A roller chain drives each wheel of a greenhouse robot, close to where fitters put their hands. It needs a case in two halves that come off with the chain in place. This piece is the rim of one half; flat side plates are welded to both its edges.

- Sprocket centres: 209.4 mm apart. The halves part within 1 mm of the line through them.
- Chain as it runs: 44.1 mm radius round the large sprocket, 36 mm round the small one, 14.4 mm wide over its plates and 17 mm over its pins.
- The small sprocket can shift up to 5 mm when the chain is tensioned.
- Side plates: 22 mm apart inside.
- Both halves use the same rim, 200 a year in all. No forming tools.

A rim rolled round each sprocket would need two radii. Flats with four 45 degree bends need only a press brake, so the rim is half of a stretched octagon, cut by laser from 1.5 mm DC01.

Its outer flats lie 52 mm from the sprocket centres at both ends. Less the sheet, that is 50.5 mm, which clears the chain by at least 5.4 mm at the large sprocket and 13.5 mm at the small one, enough for the 5 mm shift. Using the same distance at both ends makes the rim symmetrical, so one piece serves both halves.

The strip is 22 mm wide, to the side plates, which leaves 3.8 mm beside the chain's plates and 2.5 mm beside its pins. The spring clip of a joining link reaches about 10 mm from the chain's middle, which leaves only about 1 mm there, so the sprockets must be set in line with the case. Its ends stop 0.5 mm short of the parting line, so the two halves close without jamming. Overall it is 313 mm long.

The part in CadQuery (millimetres):

```python
"""Guard band."""

import math
import cadquery as cq


def sin(degrees):
    return math.sin(math.radians(degrees))


def tan(degrees):
    return math.tan(math.radians(degrees))


CHAIN_PITCH = 12.7
CHAIN_LINKS = 50
AXLE_TEETH = 19
MOTOR_TEETH = 15
GUARD_R = 52
GUARD_W = 22
GUARD_T = 1.5


def pitch_radius(teeth):
    return CHAIN_PITCH / 2 / sin(180 / teeth)


def chain_centres():
    """Distance between the sprockets that takes up the whole chain."""
    centres = 200
    for _ in range(8):
        lean = math.asin((pitch_radius(AXLE_TEETH) - pitch_radius(MOTOR_TEETH)) / centres)
        engaged = AXLE_TEETH * (0.5 + lean / math.pi) + MOTOR_TEETH * (0.5 - lean / math.pi)
        centres = (CHAIN_LINKS - engaged) * CHAIN_PITCH / 2 / math.cos(lean)
    return centres


CHAIN_C = chain_centres()


def guard_block(r, corner_r):
    """Solid under a rim that runs at r from the sprocket centres, with rounded bends."""
    rim = [(CHAIN_C / 2 + u, v) for u, v in ((r, 0.5), (r, r * tan(22.5)), (r * tan(22.5), r))]
    rim += [(-u, v) for u, v in rim[::-1]]  # half of the case round a chain; y runs from sprocket to sprocket
    return (
        cq.Workplane("YZ")
        .polyline(rim)
        .close()
        .extrude(GUARD_W / 2, both=True)
        .edges("|X and (not <Z)")
        .fillet(corner_r)
    )


# bent sheet with an inside radius of one thickness
band = guard_block(GUARD_R, 2 * GUARD_T).cut(guard_block(GUARD_R - GUARD_T, GUARD_T))

result = band
```
